- One of four feet on a 41 g toy quadcopter: it softens landings and keeps the craft from sliding on a table.
- Mates with the cup under a motor: a flat face 1.1 mm above the floor, 5.2 mm across, with a 2.4 mm hole through its 1 mm wall. The space inside is 4.2 mm across at the wall and wider above.
- It is pushed in from below by hand and must stay in through drops of 1 m.
- While a propeller is fitted, one foot carries up to 37 N.
- Dry rooms, smooth floors.
- 400,000 a year.

Soft, grippy and pushed in by hand: that asks for TPE, moulded in one piece with its own fastening.

The pad is 4.6 mm across, just inside the cup's 5.2 mm face, and 1.1 mm thick, which sets the standing height. Its lower edge is rounded by 0.5 mm, so a circle of 3.6 mm touches the floor. Under 37 N that is 37 / 10.2 = 3.6 MPa, a short squeeze that the material should take.

The 2.4 mm stem fills the hole and is as long as the wall is thick. Above it a barb of 3.1 mm overlaps the hole by 0.35 mm all round. Its tip narrows to 1.8 mm, so it finds the hole and folds through. The same softness lets the barb strip out of a plain mould.

The part in build123d (millimetres):

```python
"""Foot."""

from build123d import *

WALL = 1
FOOT_D, FOOT_H = 4.6, 1.1
FOOT_STEM_D, FOOT_BARB_D, FOOT_BARB_H = 2.4, 3.1, 1.2

neck = FOOT_H + WALL
with BuildPart() as foot:
    with BuildSketch(Plane.XZ) as profile:
        with BuildLine():  # stem and barb
            Polyline((0, 0), (FOOT_D / 2, 0), (FOOT_D / 2, FOOT_H), (FOOT_STEM_D / 2, FOOT_H), (FOOT_STEM_D / 2, neck), (FOOT_BARB_D / 2, neck),
                     (FOOT_BARB_D / 2, neck + 0.3), (FOOT_STEM_D / 2 - 0.3, neck + FOOT_BARB_H), (0, neck + FOOT_BARB_H), close=True)
        make_face()
        fillet(profile.vertices().group_by(Axis.Y)[0].sort_by(Axis.X)[-1], 0.5)
    revolve(axis=Axis.Z)

result = foot.part
```
